- Rear half of a drone's body skin, 40 a year, in salt rain. An inner frame takes the flight loads.
- Datum: centre of the arm plane; x right, y forward, z up, mm.
- Front half: 8 mm bonded lap inside, at y 0.
- Frame: x ±124, back to y −280, z −59 to 27.
- Two Ø45.6 arm sleeves, level, 30° either side of straight aft, bonded near radius 290.
- Ø57.6 side spigots at (±139, 0, 0), half each.
- Ø18 legs from (±80, −115, −40), 10° down; their screws enter below (±95, −115).
- Ø10 spacers: (±100, −88).
- Top cover 190 × 370 at (0, −1, 62.3), falling 7° forward; hatch 123 × 148 at (0, −258, 58), rising 23°. Foam seals, M3 screws.
- Satellite antennas: Ø72, Ø12 stems, O-rings 12 × 2, (±98, −245, 130).
- M16 switch (109, −35, 69); rangefinder 28 × 20, facing down, (−6, −262, −44); Ø6 grommet (−87.7, −70).

The skin is doubly curved, lightly loaded and full of seats, and only 40 are needed. Printed PA12 makes it without a tool; paint closes the surface against salt rain.

The general wall is 1.7 mm. Material is added at the seats. Cover and hatch lie in flat wells with a ledge 12 mm wide and 2.5 mm thick for the foam, and bosses under it take M3 heat-set inserts.

Each arm stub flares into the body with a 6 mm fillet. Its 46 mm bore leaves 0.2 mm a side for adhesive round the 45.6 mm sleeve.

The antennas stand on two hollow masts that taper from long ovals at the deck, with an 8.5 mm way for the lead. The O-ring's seat is 15.2 mm across. Round a 12 mm stem that leaves 1.6 mm for a 2 mm cord, a squeeze of 20%. A 16 mm mouth leads the ring in.

Flat seats in the belly take the rubber plugs below the leg screws and the cable grommet.

The part in CadQuery (millimetres):

```python
"""Aft shell."""

import math
import cadquery as cq

M3_CLEAR = 3.4
INSERT_D, INSERT_L = 4, 5  # heat-set insert M3
PIN_D = 4
GLUE = 0.2  # on the diameter of bonded seats in metal; up to twice that in printed ones
HULL = [(-335, 60, 16, 26, 21, 3, 3), (-333, 84, 9, 33, 21, 3.5, 3.5), (-326, 99, -5, 43, 21, 4, 3.8), (-310, 110, -24, 59, 21, 4.5, 4),
        (-285, 117, -42, 77, 20, 5, 4.2), (-255, 121, -52, 90, 18, 5.5, 4.2), (-215, 124, -63, 95, 12, 6, 4.5), (-160, 130, -73, 94, 5, 6, 5.6),
        (-100, 132, -73, 88, 3, 6, 6.5), (0, 133, -73, 75, 1, 6, 7), (100, 132, -73, 60, -2, 6, 7), (200, 128, -73, 44, -6, 6, 6.5),
        (260, 116, -69, 32, -11, 5, 5.5), (300, 96, -56, 18, -15, 4, 4), (320, 68, -39, 4, -17, 3, 3),
        (326, 46, -28, -6, -17, 2.7, 2.7), (327.5, 30, -21, -13, -17, 2.5, 2.5)]  # the nose
WALL = 1.7
STUB_END, STUB_D, STUB_BORE = 290, 51.5, 46
BOSS_X, BOSS_D, BOSS_BORE = 139, 62, 58  # where a side fairing leaves the hull
DOUBLER_X, DOUBLER_D = 128, 108  # the thicker wall round it
MAST_X, MAST_Y, MAST_TOP, MAST_BORE = 98, -245, 130, 8.5
GNSS_D = 72
GNSS_STEM, GNSS_STEM_L, GNSS_PEG, GNSS_SCREW_Y, GNSS_SCREW_Z = 12, 9, (0, -24), 11, -6  # a peg aims the compass at the nose, a cross screw holds the stem
MAST_SEAL_BORE = 15.2
MAST_SEAL_DEPTH = 3
MAST_SEAL_MOUTH, MAST_SEAL_LEAD = 16, 1.1  # the lead-in of its seat
SWITCH_AT = (109, -35, 69)
SWITCH_D = 16
SWITCH_PANEL = 4
SWITCH_SEAT = (40, 21, 10)
COVER = cq.Plane(cq.Location((0, -1, 62.3), (-7, 0, 0)))
COVER_SIZE = (190, 370, 30)  # width, length, corner radius
COVER_SCREWS = [(side * x, y) for x, y in ((88.5, -45), (88.5, 85), (45, 178.5)) for side in (-1, 1)]
TONGUE, TONGUES = (20, 8, 1), [(-50, -184), (50, -184)]  # they hold the cover's aft edge down
HATCH = cq.Plane(cq.Location((0, -258, 58), (23, 0, 0)))
HATCH_SIZE = (123, 148, 7)
HATCH_SCREWS = [(0, -68), (-36, 68), (36, 68)]
LEDGE = 12
LEDGE_T = 2.5
LID_FOOT = 4.5
FRAME_T = 2
FRAME_LOW = -57
FRAME_UNDER = FRAME_LOW - FRAME_T
BRACKET_X = 67
LEG_Y = 115
LEG_SCREW = 28
LOCK_PORT = (-87.7, -70)
LOCK_PORT_D = 6
PLUG_D, PORT_Z, PORT_T = 10, -69.5, 1.5  # the belly's flat seats for grommets
LEG_D = 18
LEG_ROOT, LEG_SLOPE, LEG_SPLAY = (80, -40), 10, 7
LEG_SEAL_AT = 40
LEG_SEAL_D = 24.4
RANGER, RANGER_AT, RANGER_SCREWS = (28, 20, 14), (-6, -262, -44), [(-10, 0), (10, 0)]
CARRIER_TOP = -76
CARRIER_BOLTS = [(x, y) for x in (-100, 100) for y in (-88, 88)]  # on large washers, close to the carrier's walls, which bring the load
SPACER_D = 10
ALONG_X = cq.Location((0, 0, 0), (0, 90, 0)) * cq.Location((0, 0, 0), (0, 0, 90))  # lays a turned piece's z along x, with its y up
SEAM_DOWN = cq.Location((0, 0, 0), (0, 90, 0))
CENTRE = [(0, 0)]
SIDES, CORNERS = (-1, 1), [(-1, -1), (-1, 1), (1, -1), (1, 1)]


def sin(angle):
    return math.sin(math.radians(angle))


def cos(angle):
    return math.cos(math.radians(angle))


def posts(points, d, start, end, on="XY"):
    """Round bosses at points of a plane, between two heights over it."""
    return cq.Workplane(on).workplane(offset=start).pushPoints(points).circle(d / 2).extrude(end - start)


def pad(size, start, end, on="XY", at=CENTRE, grow=0):
    """A block with round corners (width, length, radius), grown all round, between two heights over a plane."""
    outline = (
        cq.Sketch()
        .push(at)
        .rect(size[0] + 2 * grow, size[1] + 2 * grow)
        .reset()
        .vertices()
        .fillet(max(size[2] + grow, 1))
        .reset()
    )
    return cq.Workplane(on).workplane(offset=start).placeSketch(outline).extrude(end - start)


def outline(points):
    """A face inside the points; a third number rounds that corner."""
    corners = [p[:2] for p in points]
    shape = cq.Sketch().polygon([*corners, corners[0]])
    for x, y, radius in (p for p in points if len(p) > 2):
        shape = shape.vertices(cq.selectors.NearestToPointSelector((x, y, 0))).fillet(radius).reset()
    return shape


def turned(points, at):
    """A profile of (radius, z) revolved about z of a place."""
    piece = cq.Workplane("XZ").placeSketch(outline(points)).revolve(360, (0, 0, 0), (0, 1, 0))
    return cq.Workplane(obj=piece.val().moved(at))


def outward(azimuth):
    """The place at the centre whose z points out at an azimuth."""
    return cq.Location((0, 0, 0), (0, 0, azimuth)) * SEAM_DOWN


def moved(points, x, y):
    return [(u + x, v + y) for u, v in points]


def mirrored(points):
    return [(side * x, y) for side in (-1, 1) for x, y in points]


def faired(rows, count):
    """Rows at even steps, on curves that pass through the given ones and never overshoot them."""
    steps = [math.hypot(b[0] - a[0], max(abs(v - u) for u, v in zip(a[1:4], b[1:4]))) for a, b in zip(rows, rows[1:])]
    rates = [[(v - u) / h for u, v in zip(a, b)] for a, b, h in zip(rows, rows[1:], steps)]
    slopes = [rates[0], *([2 * p * q / (p + q) if p * q > 0 else 0 for p, q in zip(a, b)] for a, b in zip(rates, rates[1:])), rates[-1]]
    out = []
    for i in range(count):
        s, k = i * sum(steps) / (count - 1), 0
        while k < len(steps) - 1 and s > steps[k]:
            s, k = s - steps[k], k + 1
        t, h = s / steps[k], steps[k]
        out.append([(1 + 2 * t) * (1 - t) ** 2 * a + t * (1 - t) ** 2 * h * p + t * t * (3 - 2 * t) * b + t * t * (t - 1) * h * q
                    for a, b, p, q in zip(rows[k], rows[k + 1], slopes[k], slopes[k + 1])])
    return out


def hull_section(row):
    """A full oval across the fuselage, from the keel round to the keel."""
    y, half, belly, deck, mid, above, below = row
    points = []
    for angle in range(-90, 270, 9):
        high, power = (deck - mid, above) if sin(angle) > 0 else (mid - belly, below)
        reach = (abs(cos(angle)) ** power + abs(sin(angle)) ** power) ** (-1 / power)
        points.append(cq.Vector(half * reach * cos(angle), y, mid + high * reach * sin(angle)))
    return cq.Wire.assembleEdges([cq.Edge.makeSpline(points, periodic=True, parameters=list(range(len(points) + 1)))])


def hull(wall=0):
    """The fuselage as one solid; with a wall, the room inside it."""
    rows = []
    for k, row in enumerate(HULL):
        a, b = HULL[max(k - 1, 0)], HULL[min(k + 1, len(HULL) - 1)]
        lean = math.atan2((b[3] - b[2] - a[3] + a[2]) / 2, b[0] - a[0])
        rows.append((row[0] + wall * math.sin(lean), row[1] - wall, row[2] + wall * math.cos(lean), row[3] - wall * math.cos(lean), *row[4:]))
    return cq.Workplane(obj=cq.Solid.makeLoft([hull_section(row) for row in faired(rows, 44)]))


def stubs(body, azimuths, blend):
    """Two arm sockets that grow out of the hull's corners, and the roots of the side fairings."""
    for azimuth in azimuths:
        body = body.union(turned([(0, 180), (33, 180), (STUB_D / 2, STUB_END), (0, STUB_END)], outward(azimuth)))
        # the curve where the socket leaves the hull's flank
        body = (
            body.edges()
            .filter(lambda e: e.geomType() not in ("LINE", "CIRCLE") and e.Center().x * cos(azimuth) > 40)
            .fillet(blend)
        )
    for azimuth in (0, 180):
        body = body.union(turned([(0, 126), (42, 126), (BOSS_D / 2 + 1, 135, 6), (BOSS_D / 2, BOSS_X), (0, BOSS_X)], outward(azimuth)))
    return body


def belly_ports(body, points, d):
    """Holes for grommets, with a flat seat on both sides."""
    return (
        body.cut(posts(points, d, PORT_Z, PORT_Z + PORT_T))
        .cut(posts(points, d + 6, -80, PORT_Z))
        .cut(posts(points, d + 6, PORT_Z + PORT_T, FRAME_UNDER))
    )


def openings(body, azimuths, end):
    """Ways for sleeves and legs, and the seats of the carrier's spacers, in the half at that end."""
    for azimuth in azimuths:
        body = body.cut(turned([(0, 185), (30.8, 185), (25.5, 266), (STUB_BORE / 2, 270), (STUB_BORE / 2, STUB_END), (0, STUB_END)], outward(azimuth)))
    body = body.cut(posts(CENTRE, BOSS_BORE, -BOSS_X - 1, BOSS_X + 1, on="YZ"))
    for side in SIDES:
        leg = cq.Plane(leg_place(side, end) * ALONG_X)
        body = body.cut(posts(CENTRE, LEG_D + 3, 20, 65, on=leg))
        body = body.cut(posts(CENTRE, LEG_SEAL_D, LEG_SEAL_AT, 65, on=leg))
    body = belly_ports(body, mirrored([(BRACKET_X + LEG_SCREW, end * LEG_Y)]), PLUG_D)  # for the legs' screws
    bolts = [p for p in CARRIER_BOLTS if p[1] * end > 0]
    body = body.union(posts(bolts, SPACER_D + 6, CARRIER_TOP + 1, FRAME_UNDER - 5))
    return body.cut(posts(bolts, SPACER_D + 2 * GLUE, CARRIER_TOP, FRAME_UNDER))


def well(body, on, size, screws):
    """The recess of a lid, the opening in its floor, and the holes of its inserts."""
    return (
        body.cut(pad(size, 0, 60, on=on))
        .cut(pad(size, -LEDGE_T - 1, 1, on=on, grow=-LEDGE))
        .cut(posts(screws, INSERT_D, -INSERT_L - 1.5, 0, on=on))
    )


SWITCH_RECESS = (SWITCH_AT[0] + (SWITCH_SEAT[0] - SWITCH_SEAT[1]) / 2, SWITCH_AT[1])


def room():
    """The inside of the hull, less the wells and seats that stand in it."""
    inside = hull(WALL)
    for on, size, screws in ((COVER, COVER_SIZE, COVER_SCREWS), (HATCH, HATCH_SIZE, HATCH_SCREWS)):
        inside = inside.cut(pad(size, -LEDGE_T, 60, on=on, grow=WALL))
        inside = inside.cut(posts(screws, 9, -8, 0, on=on))
    inside = (
        inside.cut(pad((*RANGER[:2], 3), -70, RANGER_AT[2] + 7, at=[RANGER_AT[:2]], grow=3))
        .cut(pad(TONGUE, -LEDGE_T, 60, on=COVER, at=TONGUES, grow=0.5 + WALL))
        .cut(pad(SWITCH_SEAT, SWITCH_AT[2] - SWITCH_PANEL, 100, at=[SWITCH_RECESS], grow=WALL))
        .cut(posts(on_brackets([LEG_SCREW]), PLUG_D + 10, -80, PORT_Z + 2 * PORT_T))
        .cut(posts([LOCK_PORT], LOCK_PORT_D + 10, -80, PORT_Z + 2 * PORT_T))
    )
    for side in SIDES:
        inside = inside.cut(posts(CENTRE, DOUBLER_D, side * DOUBLER_X, side * BOSS_X, on="YZ"))
    for corner in CORNERS:
        inside = inside.cut(posts(CENTRE, LEG_SEAL_D + 2 * WALL, LEG_SEAL_AT - WALL, 65, on=cq.Plane(leg_place(*corner) * ALONG_X)))
    return inside


def on_brackets(places):
    return mirrored([(BRACKET_X + x, end * LEG_Y) for end in (-1, 1) for x in places])


LEG_SOCKET = cq.Location((LEG_ROOT[0] - BRACKET_X, 0, LEG_ROOT[1]), (0, LEG_SLOPE, 0))


def bracket_place(side, end):
    return cq.Location((side * BRACKET_X, end * LEG_Y, 0), (0, 0, 90 - 90 * side))


def leg_place(side, end):
    return bracket_place(side, end) * LEG_SOCKET * cq.Location((0, 0, 0), (side * end * LEG_SPLAY, 0, 0))


shell = stubs(hull(), (240, 300), 6)
masts = mirrored([(MAST_X, MAST_Y)])
for x, y in masts:
    sections = [
        cq.Workplane("XY", origin=(x, y, z)).ellipse(half_width, half_length).val()
        for z, half_width, half_length in ((58, 10, 46), (80, 8.5, 32), (100, 6.5, 17), (MAST_TOP - 6, 6.5, 16))
    ]
    shell = shell.union(cq.Workplane(obj=cq.Solid.makeLoft(sections)))
    shell = shell.union(turned([(0, -11), (9, -11), (GNSS_D / 2 - 2, -5, 5), (GNSS_D / 2 - 1, 0), (0, 0)], cq.Location((x, y, MAST_TOP))))
shell = shell.cut(room())

# only the aft half stays
shell = shell.cut(cq.Workplane("XY").box(400, 400, 400, centered=(True, False, True)))

shell = well(shell, COVER, COVER_SIZE, COVER_SCREWS)
shell = well(shell, HATCH, HATCH_SIZE, HATCH_SCREWS)
shell = openings(shell, (240, 300), -1)
shell = shell.cut(posts(masts, MAST_BORE, 60, MAST_TOP))
shell = shell.cut(posts(masts, GNSS_STEM + 0.3, MAST_TOP - GNSS_STEM_L - 0.3, MAST_TOP))
for x, y in masts:
    seat = [(0, -MAST_SEAL_DEPTH), (MAST_SEAL_BORE / 2, -MAST_SEAL_DEPTH), (MAST_SEAL_BORE / 2, -MAST_SEAL_LEAD), (MAST_SEAL_MOUTH / 2, 0), (0, 0)]
    shell = shell.cut(turned(seat, cq.Location((x, y, MAST_TOP))))
shell = shell.cut(posts(moved(masts, *GNSS_PEG), PIN_D + 0.3, MAST_TOP - 3.5, MAST_TOP))
for d, start in ((M3_CLEAR, 0), (6.4, GNSS_SCREW_Y)):
    shell = shell.cut(posts(mirrored([(MAST_X, MAST_TOP + GNSS_SCREW_Z)]), d, -MAST_Y - GNSS_D / 2, -MAST_Y - start, on="XZ"))
shell = (
    shell.cut(pad(TONGUE, 0, LID_FOOT + 0.2, on=COVER, at=TONGUES, grow=0.5))
    .cut(pad(SWITCH_SEAT, SWITCH_AT[2], 100, at=[SWITCH_RECESS]))
    .cut(posts([SWITCH_AT[:2]], SWITCH_D + 0.4, SWITCH_AT[2] - SWITCH_PANEL, SWITCH_AT[2]))
    .cut(pad((*RANGER[:2], 3), -70, RANGER_AT[2], at=[RANGER_AT[:2]], grow=0.4))
    .cut(posts(moved(RANGER_SCREWS, *RANGER_AT[:2]), INSERT_D, RANGER_AT[2], RANGER_AT[2] + 8))
    .cut(posts([RANGER_AT[:2]], 10, RANGER_AT[2], RANGER_AT[2] + 8))
)
shell = belly_ports(shell, [LOCK_PORT], LOCK_PORT_D)

result = shell
```
